Three silica lenses guide the light in a fluorescence spectrophotometer: one at the lamp, two in the sample chamber. One design of holder shall serve all three, 900 a year.

Sizes in mm from the holder's mounting face:

- Lens: 25 diameter, plano-convex, 3 thick at the edge, up to 7.9 at the centre; flat side toward the mounting face.
- It is held by a ring with an M27 x 0.75 outside thread, 4 long, with a 21 opening. The holder may not narrow the light further. On the steepest lens the ring ends 8.6 beyond the lens's flat side.
- Chamber: a 4 mm wall with a 23 opening and two holes for M3 x 10 screws, 35 apart.
- Lamp: the holder floats in a pocket 45 in diameter and 14.15 deep. Two M3 screws at right angles and an opposing plunger of 6 to 19 N bear on its side, 8 from the mounting face, and shift it for centring.
- Stray reflections must be low.

Lens, thread and outside must share one axis, so this is a turned part. I make it from 6061-T6 and anodise it black against reflections.

From the mounting face, a 22 mm opening runs 3 mm deep and ends in a shoulder. It is wider than the ring's 21 mm and leaves a 1.5 mm land under the lens's edge. A 25.2 mm bore then centres the lens over 1.5 mm, and the M27 thread runs from there to the open end. The ring on the steepest lens ends 3 + 8.6 = 11.6 mm up, inside the 14 mm length.

The outside is a plain 42 mm cylinder, so the centring screws can push on it anywhere. In the 45 mm pocket it can shift 1.5 mm each way, and its 14 mm length leaves 0.15 mm to slide.

Two blind M3 holes, 7 mm deep, take the 6 mm of screw that passes the chamber wall. At 42 mm outside, 2 mm of metal remains beyond them and 2.5 mm toward the lens thread.

The model, in FreeCAD:

```python
"""Lens cell."""

import FreeCAD as App
import Part
from FreeCAD import Vector

CELL_D = 42
CELL_L = 14
CELL_SEAT = 3
APERTURE = 22
CELL_SCREWS = [Vector(s * 17.5, 0, 0) for s in (-1, 1)]
SCREW_D = 3
SCREW_PITCH = 0.5
SCREW_DEPTH = 7


def turned(outline):
    """A closed outline of radius and z, revolved about z."""
    points = [Vector(r, 0, z) for r, z in outline]
    face = Part.Face(Part.makePolygon(points + points[:1]))
    return face.revolve(Vector(0, 0, 0), Vector(0, 0, 1), 360)


def tapped_hole(d, pitch, depth):
    """A blind tapped hole, up from a mouth at z = 0."""
    r, floor = (d - pitch) / 2, depth + 2 * pitch
    return turned([
        (0, -0.5),
        (d / 2, -0.5),
        (d / 2, depth),
        (r, depth),
        (r, floor),
        (0, floor + 0.6 * r),  # down to the drill's point
    ])


CELL_BORE = [(APERTURE / 2, 0), (APERTURE / 2, CELL_SEAT), (12.6, CELL_SEAT), (12.6, CELL_SEAT + 1.5), (13.5, CELL_SEAT + 1.5), (13.5, CELL_L)]  # a 25 mm lens under an M27 x 0.75 ring

cell = turned([*CELL_BORE, (CELL_D / 2 - 0.5, CELL_L), (CELL_D / 2, CELL_L - 0.5), (CELL_D / 2, 0)])
hole = tapped_hole(SCREW_D, SCREW_PITCH, SCREW_DEPTH)
cell = cell.cut([hole.translated(p) for p in CELL_SCREWS])

result = cell
Part.show(result)
```
